The upper surface of a drone's right wing runs from y = 205 to 1004. Its leading edge is straight, from x = 190 to 626; the trailing edge passes x = 650, 673 and 822 at y = 205, 442 and 1004. The frame inside fixes the inner face: above the chord plane it stands 5.5% of the chord at 18%, 5.9% at 30%, 3.4% at 56%, and nearly flat from 75% on. It bonds to ribs, webs mostly about 40 mm apart, a nose strip, a carbon spar cap, a hinge spar just ahead of the elevon and the bottom skin. An elevon hinges on a line through (638, 510), swept 16.4 degrees and 1.5 mm below the chord plane. Its inner end is square to that line, 1 mm outboard of this point. From there it fills everything behind the line out to the tip, starts 1.3 mm behind it and swings 22 degrees up. The rear lift motor twists the wing with 17 N m, where it encloses about 7,000 mm². Parked in sun, it warms by 30 K. Quantity: 120 a year.

A large shallow shell with a fixed inner face suits vacuum forming over a male tool: the side that touches the tool is the side that meets the frame. At 120 a year one such tool is enough. ASA sheet stands sunlight and takes paint.

The wall is 0.8 mm. Twist gives a shear stress of 17,000 / (2 x 7,000 x 0.8) = 1.5 MPa, so strength doesn't set it. Buckling in the sun does, and the closely spaced webs deal with that more lightly than thicker sheet would.

The formed flange is trimmed off at the leading and trailing edges, where the skin meets its lower half. At the elevon the skin stops 0.5 mm ahead of the hinge line. That leaves 1.8 mm at rest and about 0.9 mm with the elevon fully up. The cut's inner corner has a 1.5 mm radius. There are no other openings.

The part in build123d (millimetres):

```python
"""Right top skin."""

import math
from functools import cache
from build123d import *

DATUM_Z, INCIDENCE = 292, 2
GLUE, RIM = 0.1, 0.08  # bond line, and half of it where two half shells meet
THICK_PLY = 5
WING_WALL = 0.8
LAND = 0.3  # left at the trailing edges
ROOT_Y, SEAM, TIP_Y = 205, 0.5, 1004
ROOT_LEAD, SWEEP = 190, 28.6
DROOP, DROOP_FROM, DROOP_RUN = 20, 150, 225  # for the drone's body, whose nose hangs below the chord plane; the wing has no droop
STATIONS = (0, 0.02, 0.08, 0.18, 0.30, 0.44, 0.56, 0.66, 0.75, 0.84, 0.93, 0.99)
FOIL_TOP = (0.6, 1.8, 4.0, 5.7, 6.1, 5.0, 3.4, 1.7, 0, 0, 0, 0)  # per cent of the chord, with a reflexed tail
FOIL_BOTTOM = (0.6, 1.6, 3.0, 4.1, 4.5, 4.4, 4.1, 3.7, 3.2, 2.2, 1.0, 0.15)
WING_LINES = ((ROOT_Y + SEAM / 2, 650), (250, 647), (330, 652), (430, 668), (600, 714), (850, 781), (TIP_Y, 822))  # y, trailing edge
BODY_LINES = (  # y, leading edge, trailing edge, heights of the back, depths of the belly
    (0, -78, 775, (8, 41, 71, 88, 95, 96, 89, 80, 68, 57, 49, 40), (17, 34, 48, 60, 67, 69, 66, 62, 53, 45, 43, 38)),
    (17, -75, 775, (8, 41, 70, 87, 94, 95, 88, 78, 66, 55, 46, 37), (17, 34, 48, 60, 67, 69, 66, 61, 53, 44, 41, 35)),
    (33, -69, 766, (9, 40, 68, 85, 91, 92, 85, 76, 64, 51, 39, 26), (17, 34, 48, 59, 66, 68, 65, 60, 52, 42, 36, 26)),
    (47, -60, 724, (11, 39, 65, 80, 87, 88, 82, 73, 61, 44, 26, 9), (17, 33, 47, 58, 65, 66, 63, 60, 53, 41, 27, 10)),
    (62, -48, 704, (13, 38, 60, 74, 81, 82, 75, 66, 51, 29, 8, 0), (17, 32, 45, 55, 62, 64, 61, 57, 50, 35, 15, 1)),
    (80, -28, 692, (14, 35, 53, 65, 72, 72, 64, 53, 36, 14, 1, 0), (17, 30, 42, 52, 58, 59, 55, 50, 41, 25, 8, 1)),
    (97, 20, 684, (13, 29, 43, 55, 61, 59, 49, 37, 20, 4, 0, 0), (15, 27, 37, 47, 52, 50, 45, 39, 30, 16, 6, 1)),
    (114, 93, 676, (10, 21, 33, 44, 49, 44, 34, 23, 8, 0, 0, 0), (11, 20, 31, 39, 42, 39, 34, 28, 21, 12, 5, 1)),
    (136, 146, 667, (6, 14, 25, 35, 38, 32, 23, 14, 2, 0, 0, 0), (6, 13, 22, 29, 31, 28, 25, 21, 17, 11, 5, 1)),
    (168, 169, 656, (3, 9, 20, 28, 30, 25, 17, 9, 0, 0, 0, 0), (3, 8, 15, 21, 23, 22, 20, 18, 16, 11, 5, 1)))
SWITCH_AT = (30, 88)  # a point on the drone's body; this skin doesn't use it
BOOM_Y, BOOM_RIB = 475, 18
HINGE_AT = (638, 510)
HINGE_SWEEP = 16.4
TOP_SKIN_TO, LOW_SKIN_TO = -0.5, -2.6  # 0.9 of the gap is left at full up travel
TOP_BAY_R, LOW_BAY_R = 1.5, 5  # the bay's corner is rounder in the bottom skin, which lift puts in tension
LINK_Y = 154
SERVO_X = -105
COVER_AT = (-7, 18)
COVER_SIZE = (48, 52)
BOOM_Z = 249
HARD_POINT_X = (448, 548)
HARD_POINT = (12, 2 * (BOOM_RIB - GLUE) - THICK_PLY, 14)
LOOM_X = 476
LOOM_WINDOW = (30, 16)
AIR = Location((0, 0, DATUM_Z), (0, INCIDENCE, 0))
HINGE = Location((*HINGE_AT, 0), (0, 0, -HINGE_SWEEP))
CUT = Mode.SUBTRACT


def tan(degrees):
    return math.tan(math.radians(degrees))


def steps(a, b, count):
    return [a + (b - a) * k / count for k in range(count + 1)]


def on(place, x, y, z=0):
    return (place * Pos(x, y, z)).position


def fair(points, t):
    """The point at t (0 to 1) of the cubic B-spline that these control points draw."""
    spans = len(points) - 3
    k = min(int(t * spans), spans - 1)
    knots = [min(max(k + i - 3, 0), spans) / spans for i in range(8)]
    p = list(points[k:k + 4])
    for r in (1, 2, 3):
        for j in range(3, r - 1, -1):
            f = (t - knots[j]) / (knots[j + 4 - r] - knots[j])
            p[j] = [a + (b - a) * f for a, b in zip(p[j - 1], p[j])]
    return p[3]


def reach(points, axis, value, low=0):
    """Where along that curve a coordinate has this value."""
    line, high = [(p[axis],) for p in points], 1
    rising = fair(line, low) < fair(line, high)
    for _ in range(22):
        middle = (low + high) / 2
        low, high = (middle, high) if (fair(line, middle)[0] < value) == rising else (low, middle)
    return low


def curve(point, count, first=None, last=None):
    ways = [(point(t + 1e-4) - point(t - 1e-4)) / 2e-4 for t in (0, 1)]
    points = [first or point(0), *[point(t) for t in steps(0, 1, count)[1:-1]], last or point(1)]
    return Edge.make_spline(points, ways, parameters=steps(0, 1, count), scale=False)


def closed(*runs):
    """A wire through curves and single points, with straight lines between them."""
    ends = [(r @ 0, r @ 1) if isinstance(r, Edge) else (r, r) for r in runs]
    edges = []
    for run, (_, a), (b, _) in zip(runs, ends, ends[1:] + ends[:1]):
        edges += [run] * isinstance(run, Edge) + ([Edge.make_line(a, b)] if (a - b).length > 1e-5 else [])
    return Wire(edges)


def droop(x):
    return -DROOP * (max(DROOP_FROM - x, 0) / DROOP_RUN) ** 2


class Mould:
    """The inside face of one half shell. Its rows of control points follow each other along x (0) or y (1); up is 1 or -1."""

    def __init__(self, net, along, up, sections, points, sag=lambda x: 0):
        self.net, self.along, self.up, self.points, self.sag = net, along, up, points, sag
        self.places = [v - 0.1 * math.sin(2 * math.pi * v) * (1 - 2 * v) ** 2 for v in steps(0, 1, sections)]  # closer toward the ends

    @cache
    def row(self, v):
        return [fair(column, v) for column in zip(*self.net)]

    def frame(self, v, u):
        at, aside, ahead = (Vector(fair(self.row(v + dv), u + du)) for dv, du in ((0, 0), (1e-5, 0), (0, 1e-5)))
        way = (aside - at).normalized()
        return at, way, (ahead - at).normalized().cross(way).normalized() * self.up

    def moved(self, v, at, way, step):
        in_plane = (2 * v - 1) ** 6  # the two end sections stay flat
        p = at + step - way * (in_plane * tuple(step)[self.along] / tuple(way)[self.along])
        return p + Vector(0, 0, self.sag(p.X))

    def point(self, v, u, offset=0):
        at, way, normal = self.frame(v, u)
        return self.moved(v, at, way, normal * offset)

    def rim(self, v, u, wall):
        """The outer edge of the bonding land, where the formed flange is trimmed off: u = 0 leads, 1 trails."""
        at, way, normal = self.frame(v, u)
        outward = Vector(-way.Y, way.X) * (1 - 2 * u) + Vector(0, 0, self.up / 100)  # it opens a little, for the glue
        return self.moved(v, at, way, outward * (wall * tan(normal.get_angle(Vector(0, 0, self.up)) / 2) + LAND * u))

    def find(self, x, y):
        v = reach([row[0] for row in self.net], self.along, (x, y)[self.along])
        return v, reach(self.row(v), 1 - self.along, (y, x)[self.along])

    def height(self, x, y, offset=0):
        at, _, normal = self.frame(*self.find(x, y))
        return at.Z + offset / normal.Z + self.sag(x)

    def line(self, v, offset):
        return curve(lambda u: self.point(v, u, offset), self.points)

    @cache
    def skin(self, inner, outer):
        def section(v):
            front, back = (self.rim(v, u, outer) if inner == 0 and u <= self.along else None for u in (0, 1))
            tops = [foot and foot + Vector(0, 0, self.up * outer) for foot in (back, front)]
            outside = curve(lambda u: self.point(v, 1 - u, outer), self.points, *tops)
            return closed(*[run for run in (self.line(v, inner), back, outside, front) if run is not None])

        return Solid.make_loft([section(v) for v in self.places])

    @cache
    def filled(self, offset, below=30, start=0, end=1):
        """All that lies under the face at this offset, down to a level beyond the parting."""
        lines = [self.line(start + (end - start) * v, offset) for v in self.places]
        foot = lambda p: Vector(p.X, p.Y, -self.up * below)
        return Solid.make_loft([closed(line, foot(line @ 1), foot(line @ 0)) for line in lines])


def lead(y):
    return ROOT_LEAD + (y - ROOT_Y) * tan(SWEEP)


def foil_row(y, front, back, heights, up):
    return [(front + s * (back - front), y, up * (h + RIM)) for s, h in zip((0, *STATIONS, 1), (0, *heights, 0))]


def wing_row(y, back, up):
    return foil_row(y, lead(y), back, [h * (back - lead(y)) / 100 for h in (FOIL_TOP if up > 0 else FOIL_BOTTOM)], up)


def body_net(up):
    half = [foil_row(y, front, back, top if up > 0 else bottom, up) for y, front, back, top, bottom in BODY_LINES]
    half.append(wing_row(ROOT_Y - SEAM / 2, WING_LINES[0][1], up))
    return [[(x, -y, z) for x, y, z in row] for row in half[:0:-1]] + half


BACK, BELLY = (Mould(body_net(up), 1, up, 60, 33, droop) for up in (1, -1))
TOP, BOTTOM = (Mould([wing_row(y, back, up) for y, back in WING_LINES], 1, up, 24, 33) for up in (1, -1))


def prism(sketch, low=-150, high=150):
    return [Solid.extrude(face.moved(Pos(0, 0, low)), (0, 0, high - low)) for face in sketch.faces()]


x = [Vector(x := SWITCH_AT[0] + dx, y := SWITCH_AT[1] + dy, BACK.height(x, y)) for dx, dy in ((0, 0), (0.2, 0), (0, 0.05))]
y = [Vector(x := SWITCH_AT[0] + dx, y := SWITCH_AT[1] + dy, BACK.height(x, y)) for dx, dy in ((0, 0), (0.2, 0), (0, 0.05))]


def elevon_bay(front, radius):
    with BuildSketch() as bay:
        with Locations(HINGE * Pos(front + 50, 300)):
            RectangleRounded(100, 600, radius)
    return bay.sketch


def wing_openings():
    with BuildSketch() as openings:
        with Locations(*[(on(AIR.inverse(), x, 0, BOOM_Z + 13).X, BOOM_Y) for x in HARD_POINT_X]):
            RectangleRounded(HARD_POINT[0] + 2, HARD_POINT[1] + 2, 2)
        with Locations((LOOM_X, BOOM_Y)):
            RectangleRounded(*LOOM_WINDOW, 4)
        with Locations(HINGE * Pos(SERVO_X + COVER_AT[0], LINK_Y + COVER_AT[1])):
            RectangleRounded(COVER_SIZE[0] + 0.8, COVER_SIZE[1] + 0.8, 4.4)
    return openings.sketch


@cache
def wing_skin(mould, side):
    with BuildPart() as skin:
        add(mould.skin(0, WING_WALL))
        add(prism(elevon_bay(TOP_SKIN_TO, TOP_BAY_R) if mould.up > 0 else elevon_bay(LOW_SKIN_TO, LOW_BAY_R)), mode=CUT)
        if mould.up < 0:
            add(prism(wing_openings()), mode=CUT)
        if side < 0:
            mirror(about=Plane.XZ, mode=Mode.REPLACE)
    return skin.part


result = wing_skin(TOP, 1)
```
